Inside a delivery robot's head, a stop key, a camera and the head's top cover need one common seat above the crossbar. Positions in mm: x, y rearward from the centre, z from the floor.

- The crossbar is a channel with flanges at y=±75, up to z=1117. M4 nuts sit in them at x=±40, z=1104.
- The seat's upper face is z=1200.
- Top cover: four bosses at (±48,±52), for 2.9 tapping screws from below.
- Stop key: M16 neck at (0,-56), with a nut beneath. A hand may strike it with 120 N.
- Ceiling camera, 30 square: M3 from below at (±11,12).
- The touchscreen's lead comes in from the front, near x=0 to 20 and z=1148.
- A small computer stands on the crossbar between the flanges, up to z=1105.

One per robot, 2,000 a year, dry inside.

A bridge with two legs clears the computer and uses the nuts that are there. It is 2 mm DC01, laser cut and folded twice, zinc plated, and 120 mm wide. The legs lie outside the flanges, so all four screws go in from front and rear with the crossbar already fitted.

The key sits 20 mm from the front leg, where a blow bends the top least. Taken as simply supported, 120 N gives about 2,100 N mm there. Over the 97 mm of width left between the holes that is 32 MPa, so 2 mm is enough.

All holes in the top are cut flat in one setting. The key, the camera and the cover's bosses therefore stay in line with each other, and the cover's openings can fit closely.

Each leg has an 80 x 50 mm window at z=1148. The front one passes the screen's lead.

The part in CadQuery (millimetres):

```python
"""Head bracket. It straddles the crossbar and carries the glossy top, the stop key and the ceiling camera; its top face is z = 0."""

import cadquery as cq

SCREEN_Z = 1148
KEY_Y = -56
SKY_Y = 12
TOP_SCREWS = (96, 104)
CROSSBAR_Y = 75
BRACKET_T, BRACKET_TOP, BRACKET_W, BRACKET_SCREWS, BRACKET_SCREW_Z = 2, 1200, 120, 80, 1104
CLEAR = {3: 3.4, 4: 4.5, 5: 5.5, 6: 6.6}


def bent(width, height, radius):
    """A block that stands on the bracket's low edge, with its two long top edges rounded."""
    block = cq.Workplane("XY", origin=(0, 0, low)).box(BRACKET_W, width, height, centered=(True, True, False))
    return block.edges("|X and >Z").fillet(radius)


y, low = CROSSBAR_Y + BRACKET_T, BRACKET_SCREW_Z - 10 - BRACKET_TOP
bracket = bent(2 * y, -low, 2 * BRACKET_T).cut(bent(2 * CROSSBAR_Y, -low - BRACKET_T, BRACKET_T))

screws = (
    cq.Workplane("XZ", origin=(0, 0, BRACKET_SCREW_Z - BRACKET_TOP))
    .pushPoints([(s * BRACKET_SCREWS / 2, 0) for s in (-1, 1)])
    .circle(CLEAR[4] / 2)
    .extrude(y, both=True)
)
window = (
    cq.Workplane("XY", origin=(0, 0, SCREEN_Z - BRACKET_TOP))
    .box(80, 2 * y, 50)
    .edges("|Y")
    .fillet(10)
)
bracket = bracket.cut(screws).cut(window)

top_holes = (
    cq.Workplane("XY")
    .rarray(*TOP_SCREWS, 2, 2)
    .circle(CLEAR[3] / 2)
    .extrude(-BRACKET_T)
)
camera_holes = (
    cq.Workplane("XY")
    .pushPoints([(-11, SKY_Y), (11, SKY_Y)])
    .circle(CLEAR[3] / 2)
    .extrude(-BRACKET_T)
)
key_hole = cq.Workplane("XY").center(0, KEY_Y).circle(16.2 / 2).extrude(-BRACKET_T)

result = bracket.cut(top_holes).cut(camera_holes).cut(key_hole)
```
